Three neighbouring coils of a three-phase generator need their starts joined, to form the star point. The joint is then cast into the resin stator with the coils. Positions are from the stator's axis and middle plane.

- Coils at 0°, 30° and 60°
- Each start is 1.5 mm copper wire, centred 2.5 mm below the middle plane. It runs square to its coil's centreline, 46 mm from the axis, and is straight from 3 to 11 mm past that line, toward the next coil
- Each joint needs an 8 mm lap
- The coils' inner edges are 50 mm from the axis
- Other sleeved joints cross overhead, their undersides 0.4 mm above the middle plane
- Current: 6.2 A continuous, and up to 73 A for 5 s when the generator is braked
- Nothing moves once cast
- 3,000 generators a year, with one star point each

One piece of wire can reach all three starts if it follows them round. The link therefore has three straight legs, each 46 mm from the axis and parallel to its coil's start, with a 30° bend between legs. Every start gets its full 8 mm lap, which is soldered, and the wire stays 3.25 mm clear of the coils' inner edges.

It is 1.5 mm ETP copper, the same size as the wires it joins. No part of it carries more than one phase's current, so it runs at 6.2 / 1.77 = 3.5 A/mm². Braking at 73 A gives 41 A/mm², which in 5 s warms it by about 41² x 0.0172 x 5 / 3.45 = 42 K.

The link lies flat on top of the starts, centred 1 mm below the middle plane. That leaves 0.65 mm under the joints that cross it, which the resin fills.

Both bends have a 3 mm radius, so one bending tool makes them.

CAD program (OpenSCAD, mm):

```openscad
// Star link.

$fn = 96;

COILS = 12;
WIRE_D = 1.5;
COIL_STEP = 360 / COILS;
END_Z = 2.5;
LINK_R = 46;
LINK_BEND = 3;
LAP_L = 8;
BEND_STEPS = 12;

function at_coil(k, radius, beside, z) =
    let (a = k * COIL_STEP)
    [radius * cos(a) - beside * sin(a), radius * sin(a) + beside * cos(a), z];

STAR_CORNER = LINK_R * tan(COIL_STEP / 2);
LINK_Z = WIRE_D - END_Z;
BEND_START = STAR_CORNER - LINK_BEND * tan(COIL_STEP / 2);

// Each station is the wire's turn about z and its centre point
STAR_LINK = [
    [0, at_coil(0, LINK_R, LINK_BEND, LINK_Z)],
    for (k = [0, 1], i = [0 : BEND_STEPS])
        let (a = i * COIL_STEP / BEND_STEPS)
        [k * COIL_STEP + a,
         at_coil(k, LINK_R - LINK_BEND * (1 - cos(a)), BEND_START + LINK_BEND * sin(a), LINK_Z)],
    [2 * COIL_STEP, at_coil(2, LINK_R, LINK_BEND + LAP_L, LINK_Z)]
];

// Round wire swept through the stations
module wire(stations, d) {
    n = $fn;
    last = len(stations) - 1;
    points = [
        for (s = stations, j = [0 : n - 1])
            let (t = j * 360 / n)
            s[1] + d / 2 * [cos(t) * cos(s[0]), cos(t) * sin(s[0]), sin(t)]
    ];
    faces = [
        [for (j = [n - 1 : -1 : 0]) j],
        for (i = [0 : last - 1], j = [0 : n - 1])
            let (next = (j + 1) % n)
            [i * n + j, i * n + next, (i + 1) * n + next, (i + 1) * n + j],
        [for (j = [0 : n - 1]) last * n + j]
    ];
    polyhedron(points = points, faces = faces, convexity = 4);
}

wire(STAR_LINK, WIRE_D);
```
